Between the left side wall of a control tower and the sloping button plate above it, the outer skin must be carried on upward. Measured from the tower's centre line, front face and the floor, the wall below ends at 1139.4 mm. Its outside is 288 mm from the centre, with a 45 mm radius at the front corner.

The button plate's underside is level at 1368 mm from the back to a fold 193 mm behind the front, and from there falls forward at 41°. The back panel's outer face is 239.5 mm behind the front, and its edge is 282 mm from the centre. An inner wall, 197 to 198.5 mm from the centre, meets the front skin from behind, and a 4 mm lid between that wall and the side skin carries the button plate; wall and lid are both welded to the skin. A tray 394 mm wide ends at the front, its ledge 1163 to 1164.5 mm high; below it the front skin should reach in to 180 mm from the centre, in line with the door's jamb. The skin carries little load, but it is in full view. One per tower, 100 a year.

A visible skin should have no seam at the corner, so front, side and rear return are one piece of 1.5 mm DC01, laser cut and bent. The front corner repeats the 45 mm radius of the wall below. The rear return is 30 mm wide and laps behind the back panel, which gives a joint for welding that is hidden from the front.

The piece starts at 1140 mm, 0.6 above the wall. Its top follows the button plate's underside 0.3 mm lower. The laser cuts square to the sheet, and the gap keeps small welding errors from lifting the plate.

At the front the sheet reaches in to 180 mm below the tray's ledge and is cut back to 197 mm above it, so that the recess over the tray stays open across its whole width. The side has a slot of 16 x 4 mm near its lower edge.

CAD program (CadQuery, mm):

```python
"""Left cheek. Goes on from the tower's side up to the button plate; its cut edges are square to the sheet.

x = 0 is the tower's centre line, with the left side at -x, and z = 0 is the floor. The tower's front face lies at y = -876; y grows toward the back."""

import math
import cadquery as cq

SHEET, BEND_R = 1.5, 2
TOWER_X, TOWER_FRONT, TOWER_BACK, TOWER_R, TOWER_SEAM = 288, -876, -635, 45, 1140
JAMB_X, CHEEK_X, LEDGE_Z = 180, 197, 1164.5
SLOPE = 41
FOLD_Y = -683
FOLD_Z = 1368
DESK = cq.Plane(
    origin=(0, FOLD_Y, FOLD_Z),
    xDir=(1, 0, 0),
    normal=(0, -math.sin(math.radians(SLOPE)), math.cos(math.radians(SLOPE))),
)  # y runs up the slope of the button plates

back_r = BEND_R + SHEET

# A solid core whose front, side and back are the outside of the sheet
above_desk = cq.Workplane(DESK).workplane(offset=-0.3).rect(1000, 1000).extrude(300)
blank = (
    cq.Workplane("XY", origin=(0, 0, TOWER_SEAM))
    .moveTo(JAMB_X, TOWER_FRONT)
    .lineTo(TOWER_X - TOWER_R, TOWER_FRONT)
    .tangentArcPoint((TOWER_X, TOWER_FRONT + TOWER_R), relative=False)
    .lineTo(TOWER_X, TOWER_BACK - back_r)
    .tangentArcPoint((TOWER_X - back_r, TOWER_BACK), relative=False)
    .lineTo(TOWER_X - 30, TOWER_BACK)
    .close()
    .extrude(FOLD_Z - 0.3 - TOWER_SEAM)
    .cut(above_desk)
)
outside = blank.faces().filter(lambda f: abs(f.normalAt().z) < 0.01 and f.normalAt().x > -0.01)

# Thickening square to the outside keeps the cut edges square to the sheet
cheek = outside.map(lambda f: f.thicken(-SHEET)).combine()

jamb_notch = cq.Workplane("XY", origin=(0, TOWER_FRONT - 1, LEDGE_Z - SHEET)).box(
    CHEEK_X, 6, FOLD_Z - LEDGE_Z + SHEET, centered=False
)
slot = (
    cq.Workplane("YZ", origin=(TOWER_X, TOWER_BACK - 100, TOWER_SEAM + 7))
    .slot2D(16, 4)
    .extrude(-SHEET)
)
cheek = cheek.cut(jamb_notch).cut(slot)

result = cheek.mirror("YZ")
```
